Trips a spring-driven switch: it sits on the end of a trip shaft and lifts a latch. Datum: shaft axis, y to the rear, z up, in mm.
- Shaft end: 16.9 mm square, 7.5 mm long, with an M10 flange bolt. It turns 4°, so that the front rises.
- Latch finger: near face at (-145, -203). Pushed 6 mm forward, it lets go. The latch lies 0 to 9.7 mm from the shaft's shoulder.
- Trip coil: a 6 mm rod, its end at (-110, -10.5), pushes up with 120 N.
- Hand lever: its cam moves an 8 mm pin at (-92, -163), M6 thread.
- Return spring: post at (-150, 0), M6 thread.
- Stop: a fixed 8 mm post at (-79, 19.5) ends the 4° turn.
- Largest torque: 100 N m, from three fuse strikers at once, 33 N m each.
- 120 a year.

Three different triggers have to move one latch, and all of them act in or beside one plane. A single flat plate can join them: S235, 8 mm thick, laser-cut.

A 17 mm square hole takes the shaft. The plate is 0.5 mm thicker than the square is long, so the bolt clamps it.

One arm runs forward to the spring's post. Its underside is 10 mm below the axis, which leaves the coil's rod 0.5 mm of free travel. The second arm runs down to the cam's pin and on to a toe. The toe's end is rounded to 8 mm radius, so no edge digs in as it slides some 3 mm along the finger.

The toe lies 246 mm from the shaft, so 4° moves it 17 mm. About 9 mm are needed, 3 of them to take up the gap.

Both main arms are 20 mm wide: 100 N m / 533 mm³ = 188 MPa. S235 yields at 235 MPa, so the margin is 1.25.

CAD program (FreeCAD, mm):

```python
"""Trip rocker. Turned by a fuse's striker, the trip coil or the lever's cam, its toe lifts the latch."""

from math import cos, radians, sin
import FreeCAD as App
import Part
from FreeCAD import Vector

PIVOT_D = 8
MAIN_SHAFT = (300, 1100)
SHAFT_SQUARE = 17
TRIP_SHAFT = (300, 1390)
DISC_R = 150
DISC_T = 8
LATCH_W = 16
ROCKER_TOE = (158, 148)
ROCKER_PIN = (DISC_R + 0.8 * PIVOT_D, 126)
ROCKER_ARM = 150
ROCKER_W = 20
X = Vector(1, 0, 0)


def polar(r, angle, centre):
    return centre + Vector(0, r * cos(radians(angle)), r * sin(radians(angle)))


def arm(a, b, width):
    """A flat bar with round ends about a and b."""
    tip = (b - a).normalize() * (width / 2)
    side = X.cross(tip)
    wire = Part.Wire([
        Part.LineSegment(a - side, b - side).toShape(),
        Part.Arc(b - side, b + tip, b + side).toShape(),
        Part.LineSegment(b + side, a + side).toShape(),
        Part.Arc(a + side, a - tip, a - side).toShape(),
    ])
    return Part.Face(wire).extrude(X * DISC_T)


origin = Vector(0, 0, 0)
centre = Vector(0, MAIN_SHAFT[0] - TRIP_SHAFT[0], MAIN_SHAFT[1] - TRIP_SHAFT[1])
end = Vector(0, -ROCKER_ARM, 0)
pin, toe = polar(*ROCKER_PIN, centre), polar(*ROCKER_TOE, centre)

hub = Part.makeCylinder(ROCKER_W + 2, DISC_T, origin, X)
part = hub.multiFuse([arm(origin, end, ROCKER_W), arm(origin, pin, ROCKER_W), arm(pin, toe, LATCH_W)])
part = part.removeSplitter()

square = Part.makeBox(DISC_T, SHAFT_SQUARE, SHAFT_SQUARE, Vector(0, -SHAFT_SQUARE / 2, -SHAFT_SQUARE / 2))
part = part.cut(square)
for p in (pin, end):
    part = part.cut(Part.makeCylinder(6 / 2, DISC_T, p, X))

result = part.removeSplitter()
Part.show(result)
```
